- Sits between a thin brass leadpipe and something that pulls on it, in two places on each trumpet.
- The pipe is 12.4 mm outside. At the tighter place, 19 mm of its length is free between two raised bands.
- In one place it carries a finger hook of flat wire, 6 mm wide, with 7 mm of straight lying along the pipe. In the other it carries a 3.5 mm brace rod, with just under 5 mm of straight.
- A finger pulls the hook with 50 N along the pipe, 8.5 mm above the middle of the 2.4 mm thick wire.
- Hook and rod are brazed on first, away from the pipe; the pipe must not be softened afterwards.
- Sweat and handling; finished black.
- 40 a year.

A flat wire laid on a round pipe touches it along a line, and a rod does the same. This plate turns that line into an area. It is C260 sheet, 0.91 mm thick, laser-cut and curved to the pipe's 6.2 mm radius.

It is 16 mm long, which fits the 19 mm between the bands, and 8 mm wide round the curve, so the 6 mm wire has a margin for the braze fillet on either side. Its corners are rounded to 1.5 mm so that they don't catch or lift.

The hook's pull acts 8.5 + 1.2 + 0.9 = 10.6 mm above the pipe's surface, a moment of 530 N mm. Over a 16 x 8 mm joint that is roughly 1.6 MPa at the ends. Soft solder can hold this, and it leaves the pipe hard.

CAD program (CadQuery, mm):

```python
"""Shell foot."""

from math import cos, degrees, radians, sin
import cadquery as cq

SHELL_D = 12.4
FLANGE_R = 1.5
FOOT_L = 16
FOOT_W = 8
FOOT_T = 0.91


def polar(r, bearing):
    return r * cos(radians(bearing)), r * sin(radians(bearing))


r = SHELL_D / 2
length = FOOT_L
thickness = FOOT_T
arc = degrees(FOOT_W / (r + FOOT_T / 2))

plate = (
    cq.Workplane("YZ")
    .workplane(offset=-length / 2)
    .moveTo(*polar(r, 90 - arc / 2))
    .threePointArc((0, r), polar(r, 90 + arc / 2))
    .lineTo(*polar(r + thickness, 90 + arc / 2))
    .threePointArc((0, r + thickness), polar(r + thickness, 90 - arc / 2))
    .close()
    .extrude(length)
    .edges("%LINE")
    .edges("not |X")
    .fillet(FLANGE_R)
)

result = plate
```
